Screws reach a robot's moving head through a 10 mm plastic tube, and an inductive ring sensor around the tube counts them. This part holds the sensor, and through it the tube, against a pull of 10 N. From the bit's axis and the top of the nose bracket, it mounts on a vertical plate edge 53 to the right, with M4 threads 71 behind the axis at heights 219 and 241. The tube leans 25 degrees outward in the plane of the bit, and the sensor's foot centres on a point 79 right and 124 up, square to the tube. Two M3 screws, 7 either side and 14 behind the tube, come down through the sensor. No closed metal ring may surround the tube. Quantity: 300 a year.

The sensor sits 71 mm ahead of the plate edge and well below it, so the part is a leg that slants forward and down, with a foot bent out by 65 degrees to lie square to the tube. One bend in 3 mm 304 sheet does it.

The tube passes a slot 15 mm wide that is open at the foot's outer end. A round hole would be a shorted turn around the tube and would blind the sensor.

Three millimetres gives the M3 screws six turns of thread, so no nuts are needed under the foot. The leg is only 20 mm wide up to 16 mm above the bend. There 10 N along the tube acts at 33 mm and bends it with 330 / 30 = 11 MPa, so the pull of the tube does not matter.

Stainless needs no paint, and the threads can be cut straight into it.

The model, in FreeCAD:

```python
"""Pipe bracket."""

from math import radians, sin, tan

import FreeCAD as App
import Part
from FreeCAD import Vector

CLEARANCE = {2: 2.4, 3: 3.4, 4: 4.5, 5: 5.5, 6: 6.6, 8: 9}  # ISO 273 medium
BRACKET_T = 3
TOOL_BACK = 76
SLIDE_BACK = 66
TOOL_HALF = 53
TUBE_ANGLE = 25
TUBE_AIM = -46
TUBE_HELD = 186
TUBE_WAY = 15
UP = Vector(0, 0, 1)
RIGHT = Vector(1, 0, 0)
BACK = Vector(0, 1, 0)


def outline(corners):
    """A closed face through (point, corner radius)."""
    spans = []
    for i, (p, r) in enumerate(corners):
        if not r:
            spans.append([p])
            continue
        to_last = (corners[i - 1][0] - p).normalize()
        to_next = (corners[(i + 1) % len(corners)][0] - p).normalize()
        half = to_last.getAngle(to_next) / 2
        reach = r / tan(half)
        middle = p + (to_last + to_next).normalize() * (r / sin(half) - r)
        spans.append([p + to_last * reach, middle, p + to_next * reach])
    edges = []
    for last, span in zip(spans[-1:] + spans, spans):
        edges.append(Part.LineSegment(last[-1], span[0]).toShape())
        if len(span) == 3:
            edges.append(Part.Arc(*span).toShape())
    return Part.Face(Part.Wire(edges))


TUBE_LINE = App.Placement(Vector(0, 0, TUBE_AIM), App.Rotation(BACK, TUBE_ANGLE))
TOOL_SIDE_YZ = [((TOOL_BACK + SLIDE_BACK) / 2, z) for z in (219, 241, 287)]
RING_SENSOR_XY = [(-7, 14), (7, 14)]


def on_line(line, along, across):
    """(x, z) of a point given along and across a leaning axis."""
    p = line.multVec(Vector(across, 0, along))
    return p.x, p.z


def knee(x, along):
    """(x, z) where the upright face at x meets the leaning face at along."""
    on_tube = on_line(TUBE_LINE, along, 0)
    return x, on_tube[1] + (on_tube[0] - x) * tan(radians(TUBE_ANGLE))


def make_pipe_bracket():
    low, high = TUBE_HELD - BRACKET_T / 2, TUBE_HELD + BRACKET_T / 2
    seat = TUBE_LINE * App.Placement(Vector(0, 0, high), App.Rotation())

    # bent sheet, a little over size at the top and back, where the side outline trims it
    section = [
        (TOOL_HALF, 251, 0),
        (*knee(TOOL_HALF, low), 2 * BRACKET_T),
        (*on_line(TUBE_LINE, low, 22), 0),
        (*on_line(TUBE_LINE, high, 22), 0),
        (*knee(TOOL_HALF + BRACKET_T, high), BRACKET_T),
        (TOOL_HALF + BRACKET_T, 251, 0),
    ]
    sheet = outline([(Vector(x, -12, z), r) for x, z, r in section]).extrude(BACK * (TOOL_BACK + 1 + 12))

    side = [
        (-13, 100, 0), (34, 100, 0), (34, 150, 4), (TOOL_BACK, 200, 4),
        (TOOL_BACK, 250, 3), (60, 250, 3), (14, 200, 0), (-13, 200, 0),
    ]
    bracket = sheet.common(outline([(Vector(0, y, z), r) for y, z, r in side]).extrude(RIGHT * 120))

    # cuts in the frame of the seat
    corner = Part.makeBox(90, 40, 400, Vector(-11 - 90, 14 - 40, -200))

    r = TUBE_WAY / 2
    arc = Part.Arc(Vector(0, r, 0), Vector(-r, 0, 0), Vector(0, -r, 0)).toShape()
    sides = Part.makePolygon([Vector(0, -r, 0), Vector(2 * TUBE_WAY, -r, 0), Vector(2 * TUBE_WAY, r, 0), Vector(0, r, 0)])
    slot = Part.Face(Part.Wire([arc] + sides.Edges)).extrude(UP * -BRACKET_T)  # open, so no metal rings the tube at the sensor

    sensor_holes = [Part.makeCylinder(3 / 2, BRACKET_T, Vector(x, y, -BRACKET_T), UP) for x, y in RING_SENSOR_XY]
    for tool in [corner, slot] + sensor_holes:
        bracket = bracket.cut(tool.transformed(seat.toMatrix()))

    for y, z in TOOL_SIDE_YZ[:2]:
        bracket = bracket.cut(Part.makeCylinder(CLEARANCE[4] / 2, BRACKET_T, Vector(TOOL_HALF, y, z), RIGHT))
    return bracket.removeSplitter()


result = make_pipe_bracket()
Part.show(result)
```
